All sensor wiring of a linear axis ends in one panel connector on its side wall. Design what holds it. x from the wall, y from the panel's front, backward positive, z from the machine bed, mm.
- Connector: thread 11 across, axis parallel to the wall at x 14, z 10, facing forward; nut 13 across flats in front, flange 14 across behind, panel up to 3 thick.
- Behind the panel its cable boot, 13 across, runs back 26.
- Wall: T-slot at z 27 with M3 square nuts.
- Pull of a snagged cable: 50 N along y.
- Room: out to x 25, above the bed, back to y 60.
- Dry indoor use, 1,000 yearly.

The connector faces along the wall, so the bracket needs one face across it and one flat on it: a single bend in 2 mm DC01, laser-cut and zinc plated.

The panel has an 11.2 mm hole and ends in a round of 8.5 radius about it. That carries the connector's flange and still leaves 1.5 above the bed.

The wall leg runs backward beside the cable boot, which clears the wall by 7.5. It rises from the connector's height to z 32, to reach the T-slot. Two M3 screws, 10 apart, stop it from turning.

A 50 N pull bends the panel about the leg: 50 × 14 / 11.3 mm³ = 62 MPa, for a section 17 × 2. DC01 carries that with room to spare, so no rib is needed. No hole lies near the bend, so all of them are cut flat by the laser.

The model, in FreeCAD:

```python
"""Socket bracket."""

import math

import FreeCAD as App
import Part
from FreeCAD import Vector

CLEAR = {3: 3.4, 4: 4.5, 5: 5.5, 6: 6.6}
SLOT_Z = 27
SHEET_T, SHEET_R, SHEET_CORNER = 2, 2, 2
BRACKET_W = 20
BRACKET_TOP = 32
BRACKET_HOLES = 10
SOCKET_X = 14
SOCKET_Z = 10
SOCKET_HOLE_D = 11.2
SOCKET_EAR_R = 8.5
SOCKET_LEG = 26
SOCKET_SCREW_Y = 16
SOCKET_SCREWS_Y = [SOCKET_SCREW_Y + s * BRACKET_HOLES / 2 for s in (-1, 1)]


def outline(corners):
    """A face inside right-angled corners (x, y) or (x, y, radius)."""
    points = [Vector(c[0], c[1], 0) for c in corners]
    radii = [c[2] if len(c) > 2 else 0 for c in corners]
    ends = []
    for i, p in enumerate(points):
        u = (points[i - 1] - p).normalize() * radii[i]
        v = (points[(i + 1) % len(points)] - p).normalize() * radii[i]
        ends.append((p + u, p + (u + v) * (1 - math.sqrt(0.5)), p + v))
    edges = []
    for i, (start, middle, end) in enumerate(ends):
        edges.append(Part.LineSegment(ends[i - 1][2], start).toShape())
        if radii[i]:
            edges.append(Part.Arc(start, middle, end).toShape())
    return Part.Face(Part.Wire(edges))


def angle_section(corner, first, second, radius, thickness):
    """The section of a strip with one right-angled bend: its outside corner, and the two ends of its outside face."""
    c, a, b = Vector(*corner, 0), Vector(*first, 0), Vector(*second, 0)
    u, v = (a - c).normalize() * thickness, (b - c).normalize() * thickness
    return outline([(c.x, c.y, radius + thickness), (a.x, a.y), ((a + v).x, (a + v).y), ((c + u + v).x, (c + u + v).y, radius), ((b + u).x, (b + u).y), (b.x, b.y)])


def socket_leg(start):
    """The socket bracket's leg on the wall, as (y, z), from start on."""
    low, high, ear = SOCKET_Z - SOCKET_EAR_R, SOCKET_Z + SOCKET_EAR_R, SOCKET_SCREW_Y - BRACKET_W / 2
    return [(start, low), (SOCKET_LEG, low, SHEET_CORNER), (SOCKET_LEG, BRACKET_TOP, SHEET_CORNER), (ear, BRACKET_TOP, SHEET_CORNER), (ear, high, 1), (start, high)]


bend = SHEET_R + SHEET_T
strip = angle_section((0, 0), (SOCKET_X, 0), (0, bend + 1), SHEET_R, SHEET_T).extrude(Vector(0, 0, 2 * SOCKET_EAR_R))
strip.translate(Vector(0, 0, SOCKET_Z - SOCKET_EAR_R))

# drawn in XY, then turned so that x runs along y and y along z
leg = outline(socket_leg(bend)).extrude(Vector(0, 0, SHEET_T))
leg.Placement = App.Placement(Vector(0, 0, 0), App.Rotation(Vector(1, 1, 1), 120))

socket = Vector(SOCKET_X, 0, SOCKET_Z)
ear = Part.makeCylinder(SOCKET_EAR_R, SHEET_T, socket, Vector(0, 1, 0))
bracket = strip.multiFuse([leg, ear]).removeSplitter()

holes = [Part.makeCylinder(SOCKET_HOLE_D / 2, SHEET_T, socket, Vector(0, 1, 0))]
for y in SOCKET_SCREWS_Y:
    holes.append(Part.makeCylinder(CLEAR[3] / 2, SHEET_T, Vector(0, y, SLOT_Z), Vector(1, 0, 0)))
bracket = bracket.cut(holes).removeSplitter()

result = bracket
Part.show(result)
```
